A robot's cables and air hoses pass through the hollow shaft of its base gear unit. This part keeps them off the spinning shaft. Distances run from the rear face of the unit, into it.

- The shaft has a 44 mm bore and 60 mm outside diameter. It starts 1 mm inside the rear face, and its bore runs on through a pulley that ends at 107 mm. It spins at up to 3,400 rpm.
- The part is fixed to the rear face, which has four M4 threads, 8 mm deep, at x ±35, y ±7 mm from the axis.
- It must lead the cables out beyond the pulley.
- Clear way for the cables: at least 25 mm.
- The cables twist up to 170° each way inside it, and press its free end sideways with up to 20 N.
- Grease is present.
- 400 a year.

The part stands still beside a fast shaft and rubs on moving cables, so I turn it from acetal, which is smooth and stands grease.

The tube is 42.5 mm outside, which leaves 0.75 mm all round in the 44 mm bore. Its own bore is 30 mm. With that 6.25 mm wall, 20 N at the free end bends it by 20 × 121³ / (3 × 2,800 × 120,400) = 0.035 mm, so it stays clear of the shaft.

It reaches 121 mm from the rear face, 14 mm past the pulley, so the cables leave it clear of the belt. A flange of 82 × 4 mm lies on the rear face and passes the end of the shaft with 1 mm to spare. Four 4.5 mm holes, drilled in a jig, meet the threads. The mouth at the flange has a 2 mm chamfer and the far one 0.5 mm, so that no sharp edge meets the cables.

CAD program (CadQuery, mm):

```python
"""J1 cable tube. The output face of the gear unit is z = 0; its rear face lies at z = -70, and z points from there into the unit."""

import cadquery as cq

CLEARANCE = {4: 4.5}

# HOLLOW_40
length = 70
shaft = 60
r_bore = 44

# BELT_1
height = 30  # of its middle over the reducer's output face
face = 12 + 2

TIE_PITCH = 14
TUBE_FLANGE = 4

# The liner of a hollow input shaft, screwed to the back of the reducer.
end = height + face / 2 + r_bore // 3
back = -length - TUBE_FLANGE
d = r_bore - 1.5
flange = shaft + 22
bore = min(d - 3, 30)

# (diameter, z) corners
tube_profile = [
    (bore + 1, end),
    (d - 1, end),
    (d, end - 0.5),
    (d, -length),
    (flange, -length),
    (flange, back),
    (bore + 4, back),
    (bore, back + 2),
    (bore, end - 0.5),
]

blank = (
    cq.Workplane("XZ")
    .polyline([(diameter / 2, z) for diameter, z in tube_profile])
    .close()
    .revolve(360, (0, 0, 0), (0, 1, 0))
)

result = (
    blank.faces("<Z")
    .workplane(origin=(0, 0, back))
    .rect(shaft + 10, TIE_PITCH, forConstruction=True)
    .vertices()
    .hole(CLEARANCE[4], TUBE_FLANGE)
)
```
